Front housing of a small geared toy motor, 30,000 a year. Datum: centre of the front face, z rearward, y up.

- Output hub, 7.4 mm at its rear and 7.2 mm at its front, turns on the axis up to 405 rpm; the housing is its bearing.
- Models hold the motor by snap pins at x = ±8 and at y = 8. Their lips, 5.5 mm across, open 7.0 mm in. A stall puts 0.11 N·m on the pair at x = ±8.
- A ring gear, 19.6 mm outside at its rear and 19.2 mm at its front, sits from z = 8.1 to 18.8 and must not turn. Three ears in line with the pins, 2.85 mm in radius, key it. The can motor follows, 20.1 mm across and 15.1 mm over the flats at its top and bottom.
- A rear shell, 24 mm outside and 22 mm inside, joins at z = 20 and ends at z = 48. It has windows at z = 23: two on top at x = ±7.7, two low at the sides, from y = -8.0 to -5.5. Its tail must not lift when the lead is pulled.
- Below, the motor must also stand on two rows of six studs, 4.8 by 1.7 mm at 8 mm, with its underside at y = -13.6.

One ABS moulding does the work of bearing, gear housing, mounting and foot.

The front block has a bore that carries the hub over about 8 mm. It is 7.60 mm at the rear and 7.77 mm at the front; as the hub narrows the other way, to 7.23 mm, the play grows from 0.2 mm at the rear to 0.5 mm at the front. Three 4.9 mm pin holes surround it. At a stall the pair 16 mm apart takes 110 / 16 = 7 N each. Pockets from the front keep the block's walls thin.

Behind it the housing is bored for the ring gear. A groove runs back from each pin hole: it gives the pin's lips room to open and keys the gear's ears.

A lap 1.2 mm long centres the shell. Four tongues, 4 mm long, carry the barbs. The upper two reach out 0.4 mm. The lower two reach 0.5 mm and have flat undersides that bear on the window sills, so the tail cannot lift.

The base runs the full 48 mm, under the shell too. It is hollow for the studs, with five rings that stand between them. Rings and walls touch the studs with no interference (5.66 - 3.26 - 2.40 = 0 mm), so the motor stands on them without a grip, and the pins must hold it.

The model, in CadQuery:

```python
"""Motor nose. Front block with the output bearing and three pin holes, gear housing, lap and four barbed tongues for the shell, and the stud base."""

import math
import cadquery as cq

PITCH = 8
BEAM_T = 7.8
HOLE = 4.9
CBORE = 6.2
CBORE_H = 0.8
TUBE = 7.2  # the wall round a pin hole, between the pockets
PLAY = 0.2  # clearance of the system's running fits
STEP = PLAY / 2  # end play, and the clearance of pieces that only locate each other
LIP = 5.5
STUD = 4.8
STUD_H = 1.7
BRICK = 2 * PITCH - PLAY
DRAFT = 1
DRAFT_FINE = 0.6  # in bores and on deep cores
CRANK_RADIUS = PITCH / math.sqrt(2)
BARB = 0.4
MOTOR_D, MOTOR_L, NOSE_L = 24, 48, 20
MOTOR_BASE, MOTOR_SPLIT = -13.6, -9.1
MOTOR_BORE = 19.6
MOTOR_FLOOR = 8.1
MOTOR_POCKET = 6.3
SPIGOT_D, SPIGOT_L = 21.9, 1.2
SPIGOT_GAP = 13  # the round sides of the can leave no room for the lap
TONGUE_L, TONGUE_X = 4, (5.6, 8.4)
MOTOR_WALL = 1.2
LATCH_AT = 23
LATCH_L = 1.8
LATCH_ANGLE, LATCH_ARC = 47, 10
LOW_BARB, LOW_BARB_Y = 0.5, (-7.9, -5.7)  # two more barbs, on tongues that rise from the base, keep the tail of the shell from lifting
FLUTE_ANGLE, FLUTE_R, FLUTE_DEPTH = 60, 3.2, 0.3  # two flutes run along the top
MOTOR_PINS = [(-PITCH, 0), (PITCH, 0), (0, PITCH)]
FINE_FACE = 3
PLATE_T = 1.2
HUB_D = 7.4
OUTPUT_AT = MOTOR_FLOOR + STEP
SECOND_AT = OUTPUT_AT + PLATE_T + STEP
MIDDLE_AT = SECOND_AT + FINE_FACE + 2 * STEP
FIRST_AT = MIDDLE_AT + PLATE_T + STEP
BULKHEAD_AT = FIRST_AT + FINE_FACE + 2 * STEP
CAN_D = 20.1
CAN_FLATS = 15.1
CAN_BOSS_H = 1.6
CAN_AT = BULKHEAD_AT + CAN_BOSS_H
TAPER = math.tan(math.radians(DRAFT_FINE))
SIDES = (1, -1)


def polar(radius, angle):
    return radius * math.cos(math.radians(angle)), radius * math.sin(math.radians(angle))


def slab(x, y, z):
    """A block between two values on each axis."""
    return (
        cq.Workplane()
        .box(abs(x[1] - x[0]), abs(y[1] - y[0]), abs(z[1] - z[0]))
        .translate((sum(x) / 2, sum(y) / 2, sum(z) / 2))
    )


def about(middle, size):
    return middle - size / 2, middle + size / 2


def nose_room():
    """The bore behind the front block, with a groove behind each pin hole; the grooves key the ring gear."""
    radius = (MOTOR_BORE + STEP) / 2
    gears = cq.Workplane(origin=(0, 0, CAN_AT)).circle(radius).extrude(MOTOR_FLOOR - CAN_AT, taper=DRAFT)
    # the bore runs on past the end of the base
    bore = cq.Workplane(origin=(0, 0, CAN_AT)).circle(radius).extrude(MOTOR_L, taper=-DRAFT_FINE)
    grooves = (
        cq.Workplane(origin=(0, 0, BEAM_T - CBORE_H))
        .pushPoints(MOTOR_PINS)
        .circle(LIP / 2 + STEP)
        .extrude(MOTOR_L, taper=-DRAFT_FINE)
    )
    can_end = can_outline(-STEP - 2 * TAPER * MOTOR_L).moved(cq.Location(cq.Vector(0, 0, MOTOR_L)))
    can = cq.Workplane(origin=(0, 0, CAN_AT - STEP)).placeSketch(can_outline(-STEP), can_end).loft()
    return gears.union(bore).union(grooves).union(can)


BASE_FACE = cq.Plane(origin=(0, MOTOR_BASE, MOTOR_L / 2), xDir=(1, 0, 0), normal=(0, 1, 0))


def base_hollow():
    """Underside of the base: it takes two rows of six studs."""
    return cq.Workplane(BASE_FACE).rect(PITCH + STUD, 5 * PITCH + STUD).extrude(STUD_H + STEP)


def front_pockets():
    return (
        cq.Sketch()
        .circle(MOTOR_D / 2 - MOTOR_WALL - FLUTE_DEPTH)
        .circle(HUB_D / 2 + MOTOR_WALL, mode="s")
        .push(MOTOR_PINS)
        .circle(TUBE / 2 + PLAY, mode="s")
        .reset()
        .push([(0, -PITCH)])
        .rect(MOTOR_WALL, PITCH, mode="s")
        .reset()
        .clean()
    )


def flute(start, end, angle):
    """A shallow flute along the motor; it follows its draft."""
    first, last = [
        polar(MOTOR_D / 2 - TAPER * abs(z - NOSE_L) + FLUTE_R - FLUTE_DEPTH, angle) for z in (start, end)
    ]
    return (
        cq.Workplane(origin=(0, 0, start))
        .moveTo(*first)
        .circle(FLUTE_R)
        .workplane(offset=end - start, origin=(0, 0, start))
        .moveTo(*last)
        .circle(FLUTE_R)
        .loft()
    )


def barb(height, arc=360):
    """A barb for the shell, on radius and z: a square catch in front and a ramp behind."""
    front, rear = about(LATCH_AT, LATCH_L)
    root, crest = SPIGOT_D / 2 - PLAY, SPIGOT_D / 2 + height
    return (
        cq.Workplane("XZ")
        .polyline([(root, front), (crest, front), (crest, front + 2 * PLAY), (root, rear)])
        .close()
        .revolve(arc, (0, 0, 0), (0, 1, 0))
    )


def can_outline(less):
    return cq.Sketch().circle((CAN_D - less) / 2).rect(2 * CAN_D, CAN_FLATS - less, mode="i").clean()


part = cq.Workplane(origin=(0, 0, NOSE_L)).circle(MOTOR_D / 2).extrude(-NOSE_L, taper=DRAFT_FINE)
for angle in (FLUTE_ANGLE, 180 - FLUTE_ANGLE):
    part = part.cut(flute(NOSE_L, 0, angle))

spigot = (
    cq.Sketch()
    .circle(SPIGOT_D / 2)
    .rect(MOTOR_D, SPIGOT_GAP, mode="s")
    .push([(0, PITCH)])
    .rect(PITCH, PITCH, mode="s")
    .reset()
)
part = part.union(cq.Workplane(origin=(0, 0, NOSE_L)).placeSketch(spigot).extrude(SPIGOT_L))

tongues = (
    cq.Sketch()
    .push([(s * sum(TONGUE_X) / 2, MOTOR_D / 2) for s in SIDES])
    .rect(TONGUE_X[1] - TONGUE_X[0], MOTOR_D)
    .reset()
    .push([(s * (TONGUE_X[0] + PITCH / 2), LOW_BARB_Y[1] - PITCH / 2) for s in SIDES])
    .rect(PITCH, PITCH)
    .reset()
    .circle(SPIGOT_D / 2, mode="i")
)
part = part.union(cq.Workplane(origin=(0, 0, NOSE_L)).placeSketch(tongues).extrude(TONGUE_L, taper=DRAFT_FINE))

for reach in (-NOSE_L, MOTOR_L - NOSE_L):
    part = part.union(
        cq.Workplane(origin=(0, MOTOR_SPLIT - PITCH / 2, NOSE_L))
        .rect(BRICK + PLAY, PITCH)
        .extrude(reach, taper=DRAFT_FINE)
    )
part = part.cut(cq.Workplane(BASE_FACE).rect(2 * MOTOR_D, 2 * MOTOR_L).extrude(-PITCH))

for start in (LATCH_ANGLE - LATCH_ARC / 2, 180 - LATCH_ANGLE - LATCH_ARC / 2):
    part = part.union(barb(BARB, LATCH_ARC).rotate((0, 0, 0), (0, 0, 1), start))
# their flat undersides bear on the sills of the windows
part = part.union(barb(LOW_BARB).intersect(slab(about(0, MOTOR_D), LOW_BARB_Y, (NOSE_L, MOTOR_L))))

part = part.cut(nose_room())
part = part.cut(cq.Solid.makeCone((HUB_D + PLAY) / 2 + TAPER * MOTOR_FLOOR, (HUB_D + PLAY) / 2, MOTOR_FLOOR))
for x, y in MOTOR_PINS:
    at = cq.Vector(x, y, 0)
    part = part.cut(cq.Solid.makeCone(HOLE / 2 + TAPER * PITCH, HOLE / 2, BEAM_T - CBORE_H, at))
    part = part.cut(cq.Solid.makeCone(CBORE / 2, CBORE / 2 - 2 * TAPER, CBORE_H, at))
part = part.cut(cq.Workplane().placeSketch(front_pockets()).extrude(MOTOR_POCKET, taper=DRAFT))

part = part.cut(base_hollow())
part = part.union(
    cq.Workplane(BASE_FACE)
    .rarray(PITCH, PITCH, 1, 5)
    .circle(CRANK_RADIUS - STUD / 2)
    .circle(STUD / 2 - STEP)
    .extrude(STUD_H + PLAY)
)

result = part
```
